Design the bottom closure of a floor-standing electrical cabinet. All the equipment hangs on an upright panel, so the bottom carries only a dropped tool or screw.

- The cabinet's lower frame is a square of 80 mm wide tubes, 1,370 mm over its outside. Its underside is flat and 60 mm above the ground.
- At each corner a foot plate 80 mm square sits under the leg, centred 645 mm from the cabinet's middle both ways. It must stay free for welding and for the levelling foot.
- The closure must not show beyond the frame's outer faces.
- Indoor laboratory, dust from below.
- 20 a year.

With no equipment standing on it, the floor can be thin: 1.5 mm DC01, laser-cut flat. It weighs about 20 kg, and doubling the thickness would double that for no use.

It goes under the frame rather than between the tubes, so its outside size needs no close fit. At 1,290 mm square it ends on the middle line of each tube. That gives 40 mm of overlap to weld on, and keeps the edge 40 mm back from the visible face.

Each corner is cut away by 50 x 50 mm, with a 5 mm radius inside. The foot plate reaches 40 mm from the same centre, so a 10 mm gap stays around it for its weld. At the frame's inner corners this leaves openings of about 10 x 10 mm, where some dust can enter. The sheet is powder coated together with the frame.

CAD program (FreeCAD, mm):

```python
"""Cabinet floor, centred on the cabinet's middle. Its upper face, z = 1.5, lies against the frame's underside."""

import FreeCAD as App
import Part
from FreeCAD import Vector

BOTH = (-1, 1)


def corners(a, b):
    return [(i * a, j * b) for i in BOTH for j in BOTH]


CABINET = 1370
TUBE = 80
LEG_AT = (CABINET - TUBE) / 2
PANEL_T = 1.5


def plate(length, width, z0, z1, r=0, at=(0, 0)):
    corner = Vector(at[0] - length / 2, at[1] - width / 2, z0)
    box = Part.makeBox(length, width, z1 - z0, corner)
    if r:
        upright = [e for e in box.Edges if abs(e.Curve.Direction.z) > 0.5]
        box = box.makeFillet(r, upright)
    return box


floor = plate(2 * LEG_AT, 2 * LEG_AT, 0, PANEL_T)
for leg in corners(LEG_AT, LEG_AT):
    floor = floor.cut(plate(TUBE + 20, TUBE + 20, 0, PANEL_T, 5, leg))

result = floor
Part.show(result)
```
